Needed: a lid for the lower end of a gripper's housing that also draws heat from the circuit board just above it. Datum: the joint face and the motor axis.
- Housing: 37 x 51 mm outside, M2.5 threads 6 deep at (±14.5, ±22). Its cavity is 33 wide and runs from y −15 to 21, with 6.5 mm corner radii.
- Board: underside 2.3 above the joint face. Its driver, on that underside, 4.1 square and 1 high at (0.5, −3.9), makes up to 0.6 W. A soft pad 6.4 square, 2.5 thick when free, fills the gap.
- Plugs and leads under the board need 2 mm below the joint face.
- The board needs an air opening at one side; IP20 applies.
- The gripper may stand on this face, so it must be flat.
- 600 a year.

The pad wants metal at the joint face, but the plugs want room below it. I mill the plate 2.5 deep over the whole cavity and leave one island, 6.4 square, under the driver. The driver takes 1 of the 2.3 gap, so the pad is pressed from 2.5 to 1.3 under it and to 2.3 around it, and the heat spreads through the plate to the housing.

The same 2.5 mm cut runs out through the −x edge as a notch 10.5 wide. It airs the board at no extra depth setting.

A plate thickness of 5 leaves 2.5 under the recess. Four countersunk M2.5 screws keep the underside flat, and their holes pass outside the recess, in full thickness. The outline matches the housing at 37 x 51, with small chamfers. I choose 6061-T6 because it conducts heat well and mills quickly.

CAD program (CadQuery, mm):

```python
"""Bottom plate. The motor axis is x = y = 0; z = 0 is the underside, and the joint face lies at z = 5."""

import cadquery as cq

CLEAR = {1.6: 1.8, 2: 2.2, 2.5: 2.7}
COUNTERSINK = {1.6: 3.5, 2: 4.4, 2.5: 5.5}
DRIVER_AT = (0.5, -3.9)
PAD_W = 6.4
PAD_R = 1
BOX_W, BOX_L, BOX_CORNER, BOX_SEAM = 37, 51, 1.1, 0.3
BOTTOM_H = 5
ROOM_W = 33
MOTOR_ROOM_Y = (-15, 21)
MOTOR_ROOM_R = 6.5
BOTTOM_BOLT_X = 14.5
BOTTOM_BOLT_Y = 22
NOTCH_Y, NOTCH_W, NOTCH_H = 12, 10.5, 2.5


def rounded(length, width, radius, height, at=(0, 0)):
    return (
        cq.Workplane("XY")
        .center(*at)
        .rect(length, width)
        .extrude(height)
        .edges("|Z")
        .fillet(radius)
    )


def pad():
    return rounded(PAD_W, PAD_W, PAD_R, NOTCH_H, DRIVER_AT)


def motor_room():
    return rounded(
        ROOM_W,
        MOTOR_ROOM_Y[1] - MOTOR_ROOM_Y[0],
        MOTOR_ROOM_R,
        NOTCH_H,
        (0, sum(MOTOR_ROOM_Y) / 2),
    )


def bottom_recess():
    """Room under the board, round the boss for its pad, and the notch that airs it."""
    notch = (
        cq.Workplane("XY")
        .center(-BOX_W / 2, NOTCH_Y)
        .rect(BOX_W / 2, NOTCH_W)
        .extrude(NOTCH_H)
    )
    return motor_room().cut(pad()).union(notch)


plate = (
    cq.Workplane("XY")
    .box(BOX_W, BOX_L, BOTTOM_H, centered=(True, True, False))
    .edges("|Z")
    .chamfer(BOX_CORNER)
    .faces("<Z")
    .edges()
    .chamfer(BOX_SEAM)
    .cut(bottom_recess().translate((0, 0, BOTTOM_H - NOTCH_H)))
    .faces("<Z")
    .workplane(origin=(0, 0, 0))
    .rarray(2 * BOTTOM_BOLT_X, 2 * BOTTOM_BOLT_Y, 2, 2)
    .cskHole(CLEAR[2.5], COUNTERSINK[2.5], 90)
)

result = plate
```
